In a toy pencil sharpener that winds a spring, this ring takes the turning from the pencil, which slides through it as it shortens: hexagonal, 6.8 to 7.2 mm across flats and at most 8 mm across its rounded corners, at any turn, or round, 8 mm. It must pass on the 17 N mm that full winding takes, yet slip either way round before 40 N mm, and it also takes a key with a 6.8 mm hexagon behind an 8.4 mm shoulder, which needs a stop. Measured rearward from the ring's front face, its bearing in the chest is 10.5 mm in bore and ends at 1.0 mm, a 24-tooth gear of module 0.5 runs from 1.1 to 2.6 mm at 12.05 mm centres for a 1:1 ratio, a loose sleeve narrowing from 10.8 to 10.3 mm in bore surrounds what follows, and the fixed sharpener begins at 10.8 mm; yearly need, 200,000.

Gripping, slipping and gearing in one piece calls for a plastic that springs and slides well, so the ring is moulded in acetal.

A 10.3 mm journal runs in the chest, followed by 24 teeth. Behind them stand six fingers, one for each flat of the pencil, so it enters at any turn. Their flats close from 8.1 mm apart at the root to 6.3 mm at the tip, and so press on even the thinnest pencil. Under too much torque the pencil's corners push the fingers out and click past, in either direction.

A round 8 mm pencil opens each tip by 0.85 mm. Over 7.8 mm of length and 1.2 mm of root thickness the strain is about 1.5 × 1.2 × 0.85 / 7.8² = 2.5 per cent, which acetal stands. The fingers thin to 0.8 mm at the tip to spread the bending.

The mouth is 8.6 mm wide for 2 mm, and the key's shoulder stops where the flats begin. The slip torque has to be measured on mouldings.

The model, in FreeCAD:

```python
"""Drive ring."""

from math import acos, cos, degrees, pi, radians, sin, tan

import FreeCAD as App
import Part
from FreeCAD import Vector

SHUT_OFF = 3.0  # lean of the edges of windows, where the mould's halves shut on each other
GATE_SEAT_D, GATE_SEAT_DEEP = 1.1, 0.12  # a pin gate's scar lies in this dimple
MODULE = 0.5
RING_TEETH = 24
RING_LONG = 10.4
RING_HUB = 10.3
RING_MOUTH = 8.6
KEY_STOP = 2.0
FINGERS, FINGER_IN, FINGER_THICK, FINGER_SLIT = 6, (4.05, 3.15), (1.2, 0.8), (1.0, 1.9)  # at root and tip
SPUR = (1.1, 2.6)  # the teeth of ring and idler, from their front faces

ORIGIN, Z_AXIS = Vector(0, 0, 0), Vector(0, 0, 1)


def polar(r, angle, z=0):
    return Vector(r * cos(radians(angle)), r * sin(radians(angle)), z)


GATES = {"Drive ring": ((RING_MOUTH + RING_HUB) / 4, 0, 3)}


def turned(points):
    """A profile of (radius, length), revolved about Z."""
    spots = [Vector(r, 0, z) for r, z in points]
    return Part.Face(Part.makePolygon(spots + spots[:1])).revolve(ORIGIN, Z_AXIS, 360)


def bore(d, z0, z1, lead=0.2):
    """A hole with a lead-in at z0."""
    way = 1 if z1 > z0 else -1
    return turned([(0, z0), (d / 2 + lead, z0), (d / 2, z0 + way * lead), (d / 2, z1), (0, z1)])


def pin(d, z0, z1, lead=0.2):
    """A pin with a lead-in at z1."""
    way = 1 if z1 > z0 else -1
    return turned([(0, z0), (d / 2, z0), (d / 2, z1 - way * lead), (d / 2 - lead, z1), (0, z1)])


def gate_spots(name):
    r, z, count = GATES[name]
    return [polar(r, 90 + 360 * k / count, z) for k in range(count)]


def gate_seats(name):
    return [Part.makeCylinder(GATE_SEAT_D / 2, 2 * GATE_SEAT_DEEP, spot - Vector(0, 0, GATE_SEAT_DEEP)) for spot in gate_spots(name)]


def gear(module, teeth, shift=0.0):
    """Long involute teeth of 20 degrees, which keep contact with the pivots' play taken up; one tooth points along +X."""
    pitch = module * teeth / 2
    base, root = pitch * cos(radians(20)), pitch + module * (shift - 1.35)
    tip = pitch + module * (shift + (1.15 if teeth > 12 else 1 if teeth > 9 else 0.9))
    involute = lambda r: tan(acos(base / r)) - acos(base / r)
    half = lambda r: degrees((pi / 2 + 2 * shift * tan(radians(20)) - 0.1) / teeth + involute(pitch) - involute(max(r, base)))
    foot = max(base, root)
    flank = (foot, (2 * foot + tip) / 3, tip)
    edges = []
    for k in range(teeth):
        mid = 360 * k / teeth
        rising = [polar(r, mid - half(r)) for r in flank]
        falling = [polar(r, mid + half(r)) for r in flank[::-1]]
        edges += [Part.Arc(*rising).toShape(), Part.makeLine(rising[-1], falling[0]), Part.Arc(*falling).toShape()]
        gap = [polar(r, a) for r, a in ((foot, mid + half(foot)), (root, mid + half(foot)), (root, mid + 360 / teeth - half(foot)), (foot, mid + 360 / teeth - half(foot)))]
        edges += [Part.makeLine(a, b) for a, b in zip(gap, gap[1:]) if not a.isEqual(b, 1e-7)]
    return Part.Face(Part.Wire(edges))


def finger_side(root, tip, corners):
    """A profile of (radius, length) behind a finger's face, which curves in from root to tip; the corners close it."""
    start, end = Vector(root, 0, SPUR[1]), Vector(tip, 0, RING_LONG)
    middle = Vector(root + (tip - root) * 0.27, 0, (SPUR[1] + RING_LONG) / 2)
    rest = Part.makePolygon([end, *(Vector(r, 0, z) for r, z in corners), start])
    return Part.Face(Part.Wire([Part.Arc(start, middle, end).toShape(), *rest.Edges]))


def ring_bore():
    """A round mouth, which ends at the stop for the key's shoulder, and then six flats that close in."""
    side = finger_side(*FINGER_IN, [(-5, RING_LONG), (-5, KEY_STOP), (FINGER_IN[0], KEY_STOP)])
    flat = side.translated(Vector(0, -6, 0)).extrude(Vector(0, 12, 0))
    r, deep = (RING_MOUTH - 0.02) / 2, RING_LONG - KEY_STOP
    room = Part.makeCone(r, r - deep * tan(radians(SHUT_OFF)), deep, Vector(0, 0, KEY_STOP))
    for k in range(FINGERS):
        room = room.common(flat.rotated(ORIGIN, Z_AXIS, 360 * k / FINGERS))
    return room.fuse(bore(RING_MOUTH, 0, KEY_STOP, lead=0.1))


def make_drive_ring():
    back = finger_side(*(r + thick for r, thick in zip(FINGER_IN, FINGER_THICK)), [(0, RING_LONG), (0, SPUR[1])])
    corners = [Vector(2, s * wide / 2, z) for s, wide, z in ((-1, FINGER_SLIT[0], SPUR[1]), (1, FINGER_SLIT[0], SPUR[1]), (1, FINGER_SLIT[1], RING_LONG), (-1, FINGER_SLIT[1], RING_LONG))]
    slit = Part.Face(Part.makePolygon(corners + corners[:1])).extrude(Vector(4, 0, 0))
    ring = back.revolve(ORIGIN, Z_AXIS, 360)
    ring = ring.cut([slit.rotated(ORIGIN, Z_AXIS, 360 * (k + 0.5) / FINGERS) for k in range(FINGERS)])
    teeth = gear(MODULE, RING_TEETH).translated(Vector(0, 0, SPUR[0])).extrude(Vector(0, 0, SPUR[1] - SPUR[0]))
    ring = ring.fuse([pin(RING_HUB, SPUR[0], 0, lead=0.1), teeth]).removeSplitter()
    return ring.cut([ring_bore(), *gate_seats("Drive ring")]).removeSplitter()


result = make_drive_ring()
Part.show(result)
```
